We need the metal rear of a fixed underwater wing, 12 a year. Measure y aft from the leading edge, x from the middle and z from the chord plane. The wing is 1200 mm in span and 365 in chord, a symmetric section 60 thick with a 3 mm trailing edge.

Two plastic shells close above and below. From y = 330 aft your part is the wing's outside; ahead of that it lies inside them, clear of the tips. Two wing bolts hold it at x = ±50, y = 255, in sleeves 16 mm outside. The shells are joined through it by 12 mm posts at x = ±85, ±255 and ±425, y = 302, and need 2 mm of play round each.

On deck, straps 50 wide cross the trailing edge at x = ±240. Take all of their 3.5 kN as pulling it down. It works in sea water.

The straps load the thin edge, but the bolts are 110 mm ahead of it. One 6061 extrusion joins the two without a seam: a solid trailing edge, an 8 mm web and a box spar of 40 x 20 with 4 mm walls.

From edge to spar the lever is 90 mm, so a strap gives 315 N m. In the web that is 60 MPa spread over half the wing, or 130 if it spreads at only 45 degrees. The strap also twists the spar by 3.5 kN x 110 mm = 385 N m, so the spar is a closed box: 84 MPa. Bending is the weak spot: 3.5 kN x 190 mm = 665 N m at the bolt holes is about 345 MPa, past yield for this part alone. The shells must share it, and that is to be tested.

The ends are sawn at 45 degrees. The edge is 1160 long at the back, while the spar's front is only 900, which leaves the shells room to close at the tips. All eight holes are 16.5: a close fit on the sleeves, and 2.25 of play round the posts. Paint keeps the sea off.

CAD program (build123d, mm):

```python
"""Wing edge. Trailing edge and rear spar in one. The web takes a strap's load on the edge to the spar, at 60 MPa."""

from functools import cache
from math import sqrt
from build123d import *

CHORD = 365
WING_T = 60
WING_EDGE = 3
SPAR_YS = (125, 255)
SPAR_W = 40
SPAR_T = 20
EDGE_FROM = 330
EDGE_SPAN = 1160
EDGE_WEB = 8
EDGE_WALL = 4
WING_POSTS = [(170 * (k - 2.5), 302) for k in range(6)]
WING_BOLT_X = 50
SLEEVE_HOLE = 16.5
BOTH = (1, -1)


def half_foil(f, thickness, edge):
    """Half thickness of a symmetric NACA section with a blunt trailing edge, at the fraction f of its chord."""
    return 5 * (thickness - 0.3 * edge) * (0.2969 * sqrt(f) - 0.126 * f - 0.3516 * f**2 + 0.2843 * f**3 - 0.1036 * f**4) + f * edge / 2


def foil(chord, thickness, edge):
    return [(f * chord, half_foil(f, thickness, edge)) for f in (0, 0.006, 0.025, 0.06, 0.12, 0.2, 0.3, 0.42, 0.56, 0.7, 0.85, 1)]


@cache
def wing_section(raise_by=0.0):
    with BuildSketch(Plane.YZ, mode=Mode.PRIVATE) as section:
        with BuildLine():
            side = foil(CHORD, WING_T, WING_EDGE)
            skin_line = Spline(*((y, raise_by + z) for y, z in reversed(side)), *((y, raise_by - z) for y, z in side[1:]))
            Line(skin_line @ 1, skin_line @ 0)
        make_face()
        Rectangle(3 * CHORD, WING_T, align=(Align.CENTER, Align.MIN), mode=Mode.INTERSECT)
    return section.sketch


def edge_plan(start, play=0):
    """The trailing edge's extrusion from there aft, seen from above; its ends are mitred at 45 degrees."""
    side = [(EDGE_SPAN / 2 + play + y - CHORD, y) for y in (start, CHORD + 10)]
    with BuildSketch(mode=Mode.PRIVATE) as plan:
        Polygon(*side, *((-x, y) for x, y in reversed(side)), align=None)
        if play:
            fillet(plan.vertices().group_by(Axis.Y)[0], 9)
    return plan.sketch


with BuildPart() as edge:
    extrude(wing_section(), EDGE_SPAN / 2, both=True)
    split(bisect_by=Plane.ZX.offset(EDGE_FROM))
    mirror(about=Plane.XY)
    with BuildSketch(Plane.YZ):
        with Locations((SPAR_YS[1], 0)):
            Rectangle(EDGE_FROM - SPAR_YS[1], EDGE_WEB, align=(Align.MIN, Align.CENTER))
            RectangleRounded(SPAR_W, SPAR_T, 1)
            RectangleRounded(SPAR_W - 2 * EDGE_WALL, SPAR_T - 2 * EDGE_WALL, 2, mode=Mode.SUBTRACT)
    extrude(amount=EDGE_SPAN / 2, both=True)
    extrude(edge_plan(SPAR_YS[0]), SPAR_T, both=True, mode=Mode.INTERSECT)
    with Locations(*WING_POSTS, *((s * WING_BOLT_X, SPAR_YS[1]) for s in BOTH)):
        Hole(SLEEVE_HOLE / 2)

result = edge.part
```
